Front plate of a pump controller, 1,000 a year, indoor use. It closes a case 40 mm wide and 92 mm high and takes the push and pull of three plugs.

Positions are from the plate's centre, X right, Y up, in mm.

- Case: four countersunk M2.5 screws at 33 × 85.
- Remote socket: 15-pin D-sub on end, centre (6.1, 17.3), mounted from behind; jack screws 4-40, 33.3 apart. The plug's shell is up to 26.3 long.
- Lamps: three, 3 mm, at X−5.8 and Y26, 16.5 and 7.
- Fan socket: M10 thread, at (−5.8, −6).
- Supply socket: 12 body, at (1, −24.5), four M2 screws on a 15 square.

The jack screws clamp the D-sub to the plate, so it must not flex when plugs are pulled.

The plate is flat with many openings, and 1,000 a year does not pay for a punch. I laser it from 2 mm 5052-H32 and countersink the four corners.

The D-sub window sets the limit. It is 27.8 mm long, which passes a 26.3 mm plug shell with 0.75 mm at each end. That leaves 1.2 mm of metal to each jack screw hole. This web is narrower than the sheet is thick, a poor shape for punching but one a laser can cut. It is the plate's weakest spot, but the jack screws clamp the socket's flange behind it.

The 2 mm thickness takes the M2.5 countersinks, 1.3 mm deep. Against push the case's rim backs the plate, across only 40 mm. Against pull only the corner screws hold it, 85 mm apart. Beside the window and a lamp hole 25.5 mm of width is left, so I = 25.5 × 2³ / 12 = 17 mm⁴. If I take a pull of 50 N at mid-length, the plate bends by 50 × 85³ / (48 × 70,000 × 17) = 0.5 mm. At 63 MPa, under half of the 160 MPa yield strength of 5052-H32, it springs back, but the clamped socket moves with it and tugs at its solder joints on the drive board. The plate must not flex, so as drawn it misses that need. Two more countersunk M2.5 screws must hold it near mid-length, at (−16.5, 6.5) and (16.5, −6.5), in screw ports added to the case's long walls. The longest free length is then 49 mm, and the same pull bends the plate by 50 × 49³ / (48 × 70,000 × 17) = 0.1 mm, a fifth of what it does now.

The other holes have 0.1 to 0.4 mm of play: 3.1 for lamps and jack screws, 10.2 for the fan socket, 12.4 and 2.4 for the supply socket. Corners are rounded to 2 mm, like the window's.

CAD program (build123d, mm):

```python
"""Front panel."""

from build123d import *

CASE_W = 40
CASE_H = 92
CORNER_R = 2
PANEL_T = 2
PORT_IN = 3.5
DSUB_AT, DSUB_CUT, JACK_PITCH = (6.1, 17.3), (11.4, 27.8, 2), 33.3  # from the panel's middle; DA-15 (IEC 60807), rear-mount window 1 shorter to leave a web
LAMP_X, LAMP_UP, LAMP_PITCH, LAMP_D, LAMPS = -5.8, 26, 9.5, 3, ("Green", "Yellow", "Red")
FAN_AT = (LAMP_X, -6)
FAN_D = 10
SUPPLY_AT, SUPPLY_D, SUPPLY_SQUARE = (1, -24.5), 12, 15
SUNK = {2.5: (2.9, 5.5, 4.7), 4: (4.5, 8.4, 7.5)}  # clearance hole, countersink and head of DIN 965
LAMP_AT = [(LAMP_X, LAMP_UP - k * LAMP_PITCH) for k in range(len(LAMPS))]
JACK_AT = [(DSUB_AT[0], DSUB_AT[1] + side * JACK_PITCH / 2) for side in (1, -1)]
CORNER_GRID = (CASE_W - 2 * PORT_IN, CASE_H - 2 * PORT_IN)
CUT = Mode.SUBTRACT


def corners(wide, high, at=(0, 0)):
    return [(at[0] + u * wide / 2, at[1] + v * high / 2) for u, v in ((-1, -1), (1, -1), (1, 1), (-1, 1))]


def on(face, places):
    return [face * Pos(x, y) for x, y in places]


def countersunk(d, depth):
    CounterSinkHole(SUNK[d][0] / 2, SUNK[d][1] / 2, depth, 90)


def make_rear_panel():
    with BuildPart() as panel:
        with BuildSketch():
            RectangleRounded(CASE_W, CASE_H, CORNER_R)
        extrude(amount=PANEL_T)
        with Locations(on(Pos(0, 0, PANEL_T), corners(*CORNER_GRID))):
            countersunk(2.5, PANEL_T)
    return panel.part


SUPPLY_SCREW_AT = corners(SUPPLY_SQUARE, SUPPLY_SQUARE, SUPPLY_AT)
PANEL_HOLES = [(LAMP_D + 0.1, LAMP_AT), (3.1, JACK_AT), (FAN_D + 0.2, [FAN_AT]), (SUPPLY_D + 0.4, [SUPPLY_AT]), (2.4, SUPPLY_SCREW_AT)]

with BuildPart() as panel:
    add(make_rear_panel())
    with BuildSketch():
        with Locations(DSUB_AT):
            RectangleRounded(*DSUB_CUT)
        for d, places in PANEL_HOLES:
            with Locations(places):
                Circle(d / 2)
    extrude(amount=PANEL_T, mode=CUT)

result = panel.part
```
